- Twenty keys for a robot's keypad, between a steel panel and a circuit board. Each passes a finger's push to its own switch and comes back by itself.
- Datum: the panel's outer face, and the middle of its upper edge; x right, s down.
- Panel 1.5 mm thick, with 11.5 mm square windows: x = 53, 70, 83.3, 96.6, 109.9 and 125.5 at s = 23, 36.4 and 49.8; x = 39.5 at s = 29.7 and 43.1.
- A 0.5 mm film lies on the panel. Keys must be felt above it.
- Board face 8 mm behind the datum; switches 5 mm high with 0.25 mm of travel, one behind each window.
- Standoffs 4.2 mm across between panel and board: x = 24 and 135.7, at s = 15 and 57.8.
- No switch may be pressed at rest. Spilt liquid should not run straight on to the switches.
- 500 sets a year.

One silicone moulding makes all twenty keys, their springs and a cover over the switches. Separate hard keys would need twenty guides and leave gaps for liquid.

The keys are 11 mm square, 0.25 mm clear in their windows, and end 0.8 mm above the film. They stand on a 0.6 mm web against the panel's back. The web is the spring: it runs on for 1.5 mm past the outer keys before it meets the rim, so those can sink too.

The rim is 1.5 mm wide and 6.5 mm high, and stands on the board. It fills the space without being squeezed and closes it all round.

Under each key a 4 mm plunger stops 0.2 mm short of its switch, so moulding scatter does not hold one down. Full travel is then 0.45 mm.

The rim's outer corners have a 5 mm radius. A square corner would run into the standoffs at x = 135.7; the round one clears them by about 1 mm.

CAD program (build123d, mm):

```python
"""Key mat."""

import math
from functools import cache
from build123d import *

X, Y, Z = Vector(1, 0, 0), Vector(0, 1, 0), Vector(0, 0, 1)
CUT = Mode.SUBTRACT
SHEET = 1.52
OVERLAY = 0.5
KEY = 11
KEYS = [(x, -s) for x in (53, 70, 83.3, 96.6, 109.9, 125.5) for s in (23, 36.4, 49.8)] + [(39.5, -29.7), (39.5, -43.1)]
POST = 8
SWITCH_H = 5
KEY_PLAY = 0.2
MAT_WEB, MAT_SKIRT, MAT_RIM = 0.6, 1.5, 1.5
WORLD = Location()


def drilled(builder, *sets):
    """Cuts those of the holes that meet the piece; the piece keeps its undrilled body and the list for the shop."""
    body, box = builder.part, builder.part.bounding_box()
    inside = lambda p: all(lo - 0.01 <= v <= hi + 0.01 for lo, v, hi in zip(box.min, p, box.max))
    holes = [h for s in sets for h in s if inside(h.at - h.out * (h.depth / 2))]
    if holes:
        add([h.solid() for h in holes], mode=CUT)
    part = builder.part
    part.body, part.holes = Part(body.wrapped), holes
    return part


def outline(points, plane=Plane.XY, holes=()):
    """A face through points (u, v) or (u, v, corner radius); holes are (u, v, diameter)."""
    at, corners = [Vector(p[0], p[1]) for p in points], []
    for k, p in enumerate(points):
        back, ahead = (at[k - 1] - at[k]).normalized(), (at[(k + 1) % len(at)] - at[k]).normalized()
        if len(p) > 2:
            half = math.radians(back.get_angle(ahead)) / 2
            reach = p[2] / math.tan(half)
            corners.append((at[k] + back * reach, at[k] + (back + ahead).normalized() * (p[2] / math.sin(half) - p[2]), at[k] + ahead * reach))
        else:
            corners.append((at[k],))
    edges = []
    for k, corner in enumerate(corners):
        if (corner[0] - corners[k - 1][-1]).length > 1e-6:
            edges.append(Edge.make_line(corners[k - 1][-1], corner[0]))
        if len(corner) > 1:
            edges.append(Edge.make_three_point_arc(*corner))
    inner = [Wire.make_circle(d / 2, Plane((u, v, 0))) for u, v, d in holes]
    return Face(Wire(edges), inner).moved(Location(plane))


def across(axis, at):
    """The sketch plane square to an axis: X has (y, z), Y has (x, z), Z has (x, y)."""
    return Plane.YZ.offset(at) if axis == X else Plane.XZ.offset(-at) if axis == Y else Plane.XY.offset(at)


def rectangle(u, v, r=0):
    return [(a, b, r)[:3 if r else 2] for a, b in ((u[0], v[0]), (u[1], v[0]), (u[1], v[1]), (u[0], v[1]))]


def centred(u, v, w, h, r=0):
    return rectangle((u - w / 2, u + w / 2), (v - h / 2, v + h / 2), r)


def prism(axis, points, span, mode=Mode.ADD, holes=()):
    extrude(outline(points, across(axis, span[0]), holes), span[1] - span[0], dir=axis, mode=mode)


def rods(axis, centres, d, span, mode=Mode.ADD):
    add([Solid.make_cylinder(d / 2, span[1] - span[0], Plane(across(axis, span[0]).from_local_coords(c), z_dir=axis)) for c in centres], mode=mode)


def windows(place, shapes, span, mode=CUT):
    """Outlines on a panel, from span[0] to span[1] along its normal."""
    plane = Plane(place).offset(span[0])
    extrude([outline(points, plane) for points in shapes], span[1] - span[0], dir=plane.z_dir, mode=mode)


def key_outlines(keys, w, h, gap=0):
    return [centred(x, y, w + 2 * gap, h + 2 * gap, 1.2 + gap) for x, y in keys]


def key_mat(keys, w, h):
    """Keys on a web behind the panel, with a free skirt round them; its rim stands on the board, and a plunger ends KEY_PLAY above each switch."""
    u, v = [(min(k[i] for k in keys) - size / 2 - MAT_SKIRT, max(k[i] for k in keys) + size / 2 + MAT_SKIRT) for i, size in enumerate((w, h))]
    web = -SHEET - MAT_WEB
    with BuildPart() as mat:
        prism(Z, rectangle((u[0] - MAT_RIM, u[1] + MAT_RIM), (v[0] - MAT_RIM, v[1] + MAT_RIM), 3.5 + MAT_RIM), (-POST, -SHEET))
        prism(Z, rectangle(u, v, 3.5), (-POST, web), CUT)
        windows(WORLD, key_outlines(keys, w, h), (-SHEET, OVERLAY + 0.8), Mode.ADD)
        rods(Z, keys, 4, (SWITCH_H + KEY_PLAY - POST, web))
        return drilled(mat)


@cache
def make_key_mat():
    return key_mat(KEYS, KEY, KEY)


result = make_key_mat()
```
